Over the last joint of a long finger, a flexible piece must keep its length while an air bellows above it pushes. That makes the finger curl.

Datum: the middle of the last clip before the fingertip, with distances measured along the finger.
- It joins the finger's previous back at a seam 5.5 mm ahead of the datum.
- The bellows' end block stands 20 mm ahead, on two 2.8 mm studs, 3.3 mm each side of the centreline. The block's face ends 7 mm beyond the studs.
- A knit stall is sewn along both edges. The stall is 21 to 24 mm wide here.
- The bellows pushes the block forward with 20 N, about 175,000 times a year.
- At rest the piece bends by 22° between clip and block. It must follow from nearly flat to a full curl.
- It is worn close to damp skin.
- 1,800 a year.

The piece must be stiff in length and limp in bending, which points to a woven cloth. I use woven polyester on a foam backing, 2 mm thick, with the warp along the finger.

It is 17 mm wide, so the wider stall can be sewn along its edges. The blank is about 21.6 mm long, from the seam to the block's face. The two front corners have R3, so that no point sticks out at the fingertip.

Two 3 mm holes take the 2.8 mm studs. They leave 17 - 6 = 11 mm of cloth. At about 40 N per mm that holds 440 N, against 20 N of thrust. The seam bears about a quarter as much per mm, or 170 N over the full width.

A steel-rule die cuts outline and holes in one stroke, so the holes keep their distance from the seam edge. The blank is cut flat, and the cloth takes the 22° bend by itself.

CAD program (FreeCAD, mm):

```python
"""Fingertip back."""

import math
import FreeCAD as App
import Part
from FreeCAD import Vector

PITCH = 20                      # clip to clip, along the cloth
CLIP_W = 7.5
SPAN = PITCH - CLIP_W           # what bends between two clips
AXIS_H = 13                     # bellows axis above the cloth
BLOCK_TOE = 7
BLOCK_ROUND = 3
STUD_X = 3.3
STUD_HOLE = 3
STUDS = [(-STUD_X, 0), (STUD_X, 0)]
CLOTH_T = 2
BACK_W = 17                                     # the back of a digit, under its bellows
PANEL_EDGE = 5.5                                # a panel ends so far before its clip's middle
CURLED = 22


def next_seat(bend):
    """From the foot of one clip to the foot of the next."""
    radius = SPAN / math.radians(bend) + AXIS_H + CLOTH_T / 2
    turned = App.Placement(Vector(0, -CLIP_W / 2, AXIS_H - radius), App.Rotation(Vector(1, 0, 0), bend))
    return turned * App.Placement(Vector(0, -CLIP_W / 2, radius - AXIS_H), App.Rotation())


SPAN_ROLL = 6   # the length of cloth that takes a span's bend

seat = next_seat(CURLED)
half = BACK_W / 2
angle = math.radians(CURLED)
radius = SPAN_ROLL / angle      # at mid-thickness
start = CLIP_W / 2 + (SPAN - SPAN_ROLL) / angle * math.tan(angle / 2)


def rolled(share, height):
    """A point of the side profile, at a share of the bend and a height above the cloth's middle."""
    a = angle * share
    r = radius + height
    return Vector(-half, -start - r * math.sin(a), -CLOTH_T / 2 - radius + r * math.cos(a))


# side profile of the cloth, from the seam to the tip
top, bottom = CLOTH_T / 2, -CLOTH_T / 2
seam_top = Vector(-half, -PANEL_EDGE, 0)
seam_bottom = Vector(-half, -PANEL_EDGE, -CLOTH_T)
tip_top = seat.multVec(Vector(-half, -BLOCK_TOE, 0))
tip_bottom = seat.multVec(Vector(-half, -BLOCK_TOE, -CLOTH_T))
profile = Part.Wire([
    Part.LineSegment(seam_top, rolled(0, top)).toShape(),
    Part.Arc(rolled(0, top), rolled(0.5, top), rolled(1, top)).toShape(),
    Part.LineSegment(rolled(1, top), tip_top).toShape(),
    Part.LineSegment(tip_top, tip_bottom).toShape(),
    Part.LineSegment(tip_bottom, rolled(1, bottom)).toShape(),
    Part.Arc(rolled(1, bottom), rolled(0.5, bottom), rolled(0, bottom)).toShape(),
    Part.LineSegment(rolled(0, bottom), seam_bottom).toShape(),
    Part.LineSegment(seam_bottom, seam_top).toShape(),
])
piece = Part.Face(profile).extrude(Vector(BACK_W, 0, 0))

# round the two corners of the tip
corners = [seat.multVec(Vector(x, -BLOCK_TOE, -CLOTH_T / 2)) for x in (half, -half)]
edges = [e for e in piece.Edges if any((e.CenterOfMass - p).Length < 1e-3 for p in corners)]
piece = piece.makeFillet(BLOCK_ROUND, edges)

# stud holes, square to the tip's clip
for x, y in STUDS:
    hole = Part.makeCylinder(STUD_HOLE / 2, 4 * CLOTH_T, Vector(x, y, -2 * CLOTH_T))
    piece = piece.cut(hole.transformed(seat.toMatrix()))

result = piece
Part.show(result)
```
